Front of a plug-in power supply: it holds the fan, mains inlet and lamp, and passes on the pull of the handle. Datum: x right of centre, y back from the front face, z up from the underside; mm.

- Cage mouth 82 wide; the case behind is 41 high and starts at y 33.2.
- Fan 40 x 40 x 20 behind the face, centre (-6.5, 20.5), M3 holes on a 32 square, bore 37.4, hub 22, struts 2 wide on the diagonals. It blows forward.
- Snap-in inlet: cut-out 27.5 high, 20 wide, at (25.5, 20.5).
- Lamp 3 mm, at (-32, 32).
- Bulkhead lips facing up at z 39.9 and down at z 1.1, M3 threads at x -32.3 and 19.3, y 26.5.
- A retaining tab, z 23 to 33, front face y 11, comes out on the right from a foot inside the wall.
- 75 N forward at each upper fan hole.
- No 12 mm finger may reach the blades.
- Yearly need: 20,000.

The fan sets the shape. Between two 1 mm sheets it would need 42 mm of height, and there are 41. So the cap has four wings, above and below on each side of the fan, and stays open over and under the fan itself.

I use 1 mm DC01 steel, stamped in a progressive die, tumbled and nickel-plated. The cap is 80 wide and 33 deep. Its four wing screws sit in 120° countersinks, so nothing catches in the cage.

The guard is pierced in the face, which saves a separate part. Its rings are 4.3 and 4.9 mm wide, too narrow for a finger, and its 2 mm spokes lie in front of the fan's struts.

A slot in the right wall, 10.4 high, lets the tab out.

Each upper fan hole is pulled 5 mm from where a wing's bend starts: 75 x 5 = 375 N mm. If only 10 mm of sheet carries that on the left, the stress is 225 N/mm², about yield. On the right the inlet's cut-out leaves just 4.75 mm of sheet below the bend, which alone would see 474 N/mm², far above yield. There the fan's frame has to help: it backs the sheet to 1 mm from the bend. With the lever cut to 2 mm, 75 x 2 = 150 N mm gives 190 N/mm², no worse than the left. That leans on a plastic frame, so both corners need a pull test, with the fan in place, before the die is made.

The model, in FreeCAD:

```python
"""Front cap."""

import math

import FreeCAD as App
import Part
from FreeCAD import Vector

WIDTH = 78
HEIGHT = 41
FRONT_T = 1
BEND_R = 1
CAP_DEPTH, SEAM = 33, 0.2
CLEAR = 3.4
HEAD_D = 5.6
CONE = 120
CSK_HOLE = 3.6
WING_SCREWS = [(-32.3, 26.5), (19.3, 26.5)]
MID = HEIGHT / 2
FAN_X = -6.5
FAN_S = 40
FAN_P = 32
FAN_GAP = 0.4
GUARD_RINGS, SPOKE = [(8, 12.3), (13.9, 18.8)], 2
INLET_X = 25.5
INLET_CUT = (27.5, 20)
LAMP_AT = (-32, 32)
TAB_Y = 11
TAB_Z = (23, 33)
X, Y, Z = Vector(1, 0, 0), Vector(0, 1, 0), Vector(0, 0, 1)


def span(x, y, z):
    """A block between two x, two y and two z."""
    size = [abs(b - a) for a, b in (x, y, z)]
    return Part.makeBox(*size, Vector(min(x), min(y), min(z)))


def rounded(block, axis, radius):
    """The block with its edges along the axis filleted."""
    edges = [e for e in block.Edges if abs(e.tangentAt(e.FirstParameter).dot(axis)) > 0.99]
    return block.makeFillet(radius, edges)


def fold(start, end, one, other, t):
    """A quarter bend about the line from start to end; its outside faces the two directions."""
    start, end = Vector(*start), Vector(*end)
    along = end - start
    inner, outer = start + one * BEND_R, start + one * (BEND_R + t)
    strip = Part.Face(Part.makePolygon([inner, outer, outer + along, inner + along, inner]))
    return strip.revolve(start, one.cross(other), 90)


knee = BEND_R + FRONT_T
outside = WIDTH / 2 + FRONT_T
flat, rise = outside - knee, MID - knee
wings = [(-1, FAN_X - FAN_S / 2 - FAN_GAP), (1, FAN_X + FAN_S / 2 + FAN_GAP)]

# front sheet
front = (0, FRONT_T)
cap = span((-flat, flat), front, (knee, HEIGHT - knee)).fuse(
    rounded(span((wings[0][1] + FRONT_T, wings[1][1] - FRONT_T), front, (0, HEIGHT)), Y, 0.5)
)

# fan guard and fan screws
fan = Vector(FAN_X, 0, MID)
spokes = [
    span((FAN_X - FAN_S / 2, FAN_X + FAN_S / 2), front, (MID - SPOKE / 2, MID + SPOKE / 2)),
    span((FAN_X - SPOKE / 2, FAN_X + SPOKE / 2), front, (MID - FAN_S / 2, MID + FAN_S / 2)),
]
for inner, outer in GUARD_RINGS:
    ring = Part.makeCylinder(outer, FRONT_T, fan, Y).cut(Part.makeCylinder(inner, FRONT_T, fan, Y))
    cap = cap.cut(ring.cut(spokes).rotated(fan, Y, 45))
for dx in (-FAN_P / 2, FAN_P / 2):
    for dz in (-FAN_P / 2, FAN_P / 2):
        cap = cap.cut(Part.makeCylinder(CLEAR / 2, FRONT_T, fan + Vector(dx, 0, dz), Y))

# inlet and lamp
inlet = span(
    (INLET_X - INLET_CUT[1] / 2, INLET_X + INLET_CUT[1] / 2),
    front,
    (MID - INLET_CUT[0] / 2, MID + INLET_CUT[0] / 2),
)
cap = cap.cut(rounded(inlet, Y, 1))
cap = cap.cut(Part.makeCylinder(3.1 / 2, FRONT_T, Vector(LAMP_AT[0], 0, LAMP_AT[1]), Y))

for (side, edge), screw in zip(wings, WING_SCREWS):
    # upper wing with its countersunk hole, and the lower one as its mirror image
    near, far = edge + side * 0.6, side * (flat - 0.5)
    top = (HEIGHT - FRONT_T, HEIGHT)
    wing = rounded(span((edge, side * outside), (knee + 0.1, CAP_DEPTH), top), Z, 1.2)
    wing = wing.fuse(span((near, far), (knee, knee + 3), top))
    wing = wing.fuse(fold((near, knee, MID + rise), (far, knee, MID + rise), -Y, Z, FRONT_T))
    head = Vector(screw[0], screw[1], HEIGHT)
    cone_depth = HEAD_D / 2 / math.tan(math.radians(CONE / 2))
    wing = wing.cut(Part.makeCylinder(CSK_HOLE / 2, FRONT_T, head, -Z))
    wing = wing.cut(Part.makeCone(HEAD_D / 2, 0, cone_depth, head, -Z))
    cap = cap.fuse(wing).fuse(wing.mirror(Vector(0, 0, MID), Z))

    # side wall
    wall = (side * (outside - FRONT_T), side * outside)
    low, high = knee + 0.5, HEIGHT - knee - 0.5
    sheet = rounded(
        span(wall, (knee + 0.1, CAP_DEPTH), (FRONT_T + SEAM, HEIGHT - FRONT_T - SEAM)), X, 1.2
    )
    sheet = sheet.fuse(span(wall, (knee, knee + 3), (low, high)))
    sheet = sheet.fuse(fold((side * flat, knee, low), (side * flat, knee, high), -Y, X * side, FRONT_T))
    if side > 0:  # the side tab comes out through this slot
        slot = span(wall, (TAB_Y - SEAM, TAB_Y + knee), (TAB_Z[0] - SEAM, TAB_Z[1] + SEAM))
        sheet = sheet.cut(rounded(slot, X, 0.3))
    cap = cap.fuse(sheet)

result = cap.removeSplitter()
Part.show(result)
```
